This piece ends the turn of a robot's turret: it hangs from the turret on a level M12 screw and strikes a rubber-capped lug on the base, first swinging up to 24° aside so that the turret gets its full half turn. All heights count from the pivot: the slot that it hangs in is 28.4 mm wide, with its roof 22 mm above and its mouth 24 mm below; the lug's cap begins 84 mm below, and the base's top, which it must clear, lies 112 mm below. At the drive's peak, 13 kN press square on it, about 55 mm along from where the slot's mouth holds it; it is splashed with coolant, and 1,500 a year are needed.

The load is bending at the slot's mouth: 13 kN × 55 mm = 715 Nm. A round pin of 28 mm has a section modulus of 2,155 mm³, so it sees about 330 MPa, well below where quenched and tempered 42CrMo4 yields. 28 mm also fills the slot with 0.4 mm of play.

The pin is turned from bar and cross-drilled, and zinc-plated against coolant. It is 120 mm long: 16 mm above the pivot, which clears the slot's roof by 6 mm, and 104 mm below. That overlaps the lug's cap by 20 mm and leaves 8 mm over the base. Those figures are for the pin hanging straight; at its full 24° its top edge still clears the roof by almost 2 mm, and its tip overlaps the cap by 16 mm.

The 12.2 mm hole lets it swing freely on the M12 screw. The hole lies at the pivot, where the bending moment has fallen to nothing, so it doesn't weaken the pin where it matters. A 2 mm chamfer breaks the tip.

CAD program (CadQuery, mm):

```python
"""Stop pin, as it hangs. z counts from the base's sole: the pivot lies at z = 292, the tip at z = 188."""

import cadquery as cq

EDGE = 0.4
STOP_PIN_D = 28
STOP_PIVOT = 292
STOP_TIP = 188

stop_pin = (
    cq.Workplane("XY", origin=(0, 0, STOP_TIP))
    .circle(STOP_PIN_D / 2)
    .extrude(STOP_PIVOT + 16 - STOP_TIP)
    .faces("<Z").edges().chamfer(2)
    .faces(">Z").edges().chamfer(EDGE)
)

pivot_hole = (
    cq.Workplane("YZ", origin=(0, 0, STOP_PIVOT))
    .circle(12.2 / 2)
    .extrude(STOP_PIN_D, both=True)
)

result = stop_pin.cut(pivot_hole)
```
